An electric motor with a pump on its end, 92 kg together, stands on the 8 mm steel deck of an oil tank. Its fan cowl reaches 17 mm lower than its feet, so it can't stand on the deck itself. This part carries the two feet on one side.

- Foot holes: 12 mm, 140 apart along the motor, the first 49 mm in from the deck's inner edge.
- Feet: 15 mm thick, bolted from above with M10 × 25. There is no access from below.
- At least 25 mm of air under the cowl.
- Load: half the weight, plus the reaction to 50 N m of motor torque, with vibration at 1,440 rpm.
- Oil drips and dust.
- Two per machine, 50 a year.

The cowl needs 17 + 25 = 42 mm under the feet. A solid bar that high would be heavy, and a flat strip on posts would shake. A channel with its web upward gives a flat seat on two walls, and both walls weld straight to the deck.

No steel channel is rolled 50 wide and 48 high with 10 mm walls, so it is milled from 50 mm square S235 bar: 2 mm off the height, and a slot 30 wide and 38 deep along the underside, which takes out 2.0 of 4.2 kg. It leaves 31 mm of air under the cowl. The bolts can't have nuts, so two M10 threads are tapped in the web. An M10 × 25 bolt through a 15 mm foot leaves 10 mm, which is the web's whole thickness.

At 222 mm long it carries on about 40 mm past each hole. Besides the milling, sawn ends and two tapped holes are all the work it needs, and tumbling takes off the burrs.

CAD program (OpenSCAD, mm):

```openscad
// Motor riser. The feet's seat lies on z = 0, with the walls below it; the deck's inner edge is at y = -140.

$fn = 96;
eps = 0.01;

RAIL_TOP = 820;
DECK_T = 8;
DECK_TOP = RAIL_TOP + DECK_T;

// IEC 132, on the nearer holes of its double-drilled feet
MOTOR_AT = [805, -100, 1008];
MOTOR_CENTRE = 132;
MOTOR_FEET = [216, 140];
MOTOR_FOOT_AT = 89;

RISER_W = 50;
RISER_T = 10;
RISER_SPAN = [-368, -146];

RISER_H = MOTOR_AT.z - MOTOR_CENTRE - DECK_TOP;
MOTOR_FOOT_YS = [
    MOTOR_AT.y - MOTOR_FOOT_AT,
    MOTOR_AT.y - MOTOR_FOOT_AT - MOTOR_FEET[1]
];

module channel_section(w, h, wall) {
    polygon([
        [-w / 2, 0], [w / 2, 0], [w / 2, h], [w / 2 - wall, h],
        [w / 2 - wall, wall], [wall - w / 2, wall], [wall - w / 2, h], [-w / 2, h]
    ]);
}

module motor_riser() {
    difference() {
        translate([0, RISER_SPAN[0], 0])
            rotate([-90, 0, 0])
                linear_extrude(RISER_SPAN[1] - RISER_SPAN[0])
                    channel_section(RISER_W, RISER_H, RISER_T);

        for (y = MOTOR_FOOT_YS)
            translate([0, y, -RISER_T - eps])
                cylinder(d = 10, h = RISER_T + 2 * eps);
    }
}

motor_riser();
```
